A rigid shell pushes the wearer's thigh forward in a walking exoskeleton, with peaks of 257 N, and needs a soft lining against trousers or skin. The shell is close to a cylinder of 70 mm inner radius, which leans 4° outward toward the top, and covers 124° of the thigh's outer rear, so the push acts 45° from its middle; its lower edge is straight, 37 mm below the datum, its upper edge rises from 40 mm above it at the ends to 80 mm in the middle, and four sunk screw heads lie in its inner face. Forty linings a year are wanted, for thighs of 350 to 510 mm girth.

Pressure and hard edges are what the wearer would feel. I choose 8 mm of foam, cut flat by laser and curved into the shell, where it is glued; no mould is needed.

The lining spans 132°, 4° past each end of the shell, and stands at least 4 mm over its upper edge. Over the lower edge it stands 4 mm in the middle but, as the shell leans, only 1 mm at the shell's ends. So no rim of the shell meets the thigh, and the screw heads lie under full thickness.

The upper edge keeps the shell's arch. The pad is 85 mm high at its ends and 125 mm in the middle. Seen along the push it is 84 mm wide, so the peak gives at most 257 N / (84 × 85 mm²) = 36 kPa, for a moment only. Comfort over a long walk is to be tested.

The part in build123d (millimetres):

```python
"""Cuff pad. Z runs up the shell's leaning axis, X out through its middle."""

from build123d import *

CUFF_R = 73
CUFF_WALL = 3
CUFF_PAD = 8
CUFF_SPAN = 62
CUFF_BOTTOM = -37
CUFF_END_TOP = 40
CUFF_TOP = 80
PAD_MARGIN = 4


def outline(*points):
    return Face(Wire.make_polygon([(*p, 0) for p in points]))


def cuff_top(share, margin):
    """Height of the cuff's arched top edge; share runs from -1 to 1 across it."""
    return margin + CUFF_TOP - (CUFF_TOP - CUFF_END_TOP) * share ** 2


def cuff_ribs(span, section):
    return [Rot(0, 0, span * k / 8) * Plane.XZ.location * outline(*section(k / 8)) for k in range(-8, 9)]


outer, inner, bottom = CUFF_R - CUFF_WALL, CUFF_R - CUFF_WALL - CUFF_PAD, CUFF_BOTTOM - PAD_MARGIN
with BuildPart() as pad:
    loft(cuff_ribs(CUFF_SPAN + PAD_MARGIN, lambda share: ((inner, bottom), (outer, bottom), (outer, cuff_top(share, PAD_MARGIN)), (inner, cuff_top(share, PAD_MARGIN)))))

result = pad.part
```
